Design the sliding block that holds one drive wheel's axle in a serving robot.

- Datum: the axle's axis and the block's outer face, which looks toward the wheel.
- Two bearings, 32 mm outside and 10 mm wide, with a 12 mm spacer between them. They need slight end play. A screwed plate closes their outer end.
- The wheel's middle is 24 mm outside the face. It carries 160 N at rest and about 300 N at the upper stop. Drive torque peaks at 4.8 N m.
- Two upright 12 mm posts stand 42 mm before and behind the axle, 18 mm inward of the face. Flanged bushes, 14 mm outside and 12 mm long, run on them.
- On the inner side sits a motor housing, 68 x 46 mm, with a 40 mm bore and four M5 threads on a 50 x 30 mm pattern. Its shaft must line up within 0.1 mm.
- Springs of 18 mm diameter press down around both posts. A rubber stop meets the top between them.
- Fixed plates lie 34 mm below and 47.5 mm above the axis at mid-travel.
- 200 a year.

Three fits must agree here: bearings, posts and motor. I mill the carrier from one aluminium 6061-T6 block. Its body is 108 x 46 x 36 mm, and the motor's spigot adds 3 mm, so the block must be at least 39 mm thick. At 200 a year a casting would need a tool and still need all the same boring.

Both bearings share one 32.01 mm bore, 32.2 mm deep. The stack is 32 mm, which leaves 0.2 mm of end play before the 27 mm lip. With the bearings' centres 22 mm apart, the outer one carries 300 x 51.2 / 22 = 700 N at the stop.

A 39.96 mm spigot, 3 mm high, is cut true to that bore and centres the motor housing. Four 5.5 mm holes run right through, so one set of long screws clamps end plate, carrier and housing.

Each post's two bushes sit in one 14 mm hole reamed from top to bottom, so they line up. The 46 mm height spreads them to resist the wheel's overhang, and still leaves 7 mm of wall above and below the bearings.

The model, in build123d:

```python
"""Carrier. z runs outward along the axle from the outer face; y is up."""

from build123d import *

SIDES = (1, -1)
HANG = (Align.CENTER, Align.CENTER, Align.MAX)
CLEAR = {3: 3.4, 4: 4.5, 5: 5.5, 6: 6.6, 8: 9}  # clearance holes
CARRIER_L, CARRIER_H, CARRIER_T, CARRIER_LIP_D, END_PLAY = 108, 46, 36, 27, 0.2
CARRIER_SCREWS = [(x, y) for x in (-25, 25) for y in (-15, 15)]
BEARING_D = 32
BEARING_SEAT_D = 32.01
BEARING_W = 10
BEARING_SPACER = 12
SPIGOT_D, SPIGOT_L, SPIGOT_PLAY = 40, 3, 0.04  # the housing centres on the carrier's spigot, and the gearbox in the housing: the shafts lie within 0.1
POST_PITCH = 84
BUSH_D = 14
BUSH_FLANGE = 1
BORE_DEPTH = 2 * BEARING_W + BEARING_SPACER + END_PLAY

with BuildPart() as carrier:
    Box(CARRIER_L, CARRIER_H, CARRIER_T, align=HANG)
    Cylinder((SPIGOT_D - SPIGOT_PLAY) / 2, CARRIER_T + SPIGOT_L, align=HANG)
    CounterSinkHole(BEARING_SEAT_D / 2, BEARING_D / 2 + 0.5, BORE_DEPTH, 90)
    Hole(CARRIER_LIP_D / 2)
    with Locations(*CARRIER_SCREWS):
        Hole(CLEAR[5] / 2)
    with Locations(*[Location((k * POST_PITCH / 2, s * CARRIER_H / 2, -CARRIER_T / 2), (-s * 90, 0, 0)) for k in SIDES for s in SIDES]):
        CounterSinkHole(BUSH_D / 2, BUSH_D / 2 + BUSH_FLANGE, CARRIER_H / 2, 90)

result = carrier.part
```
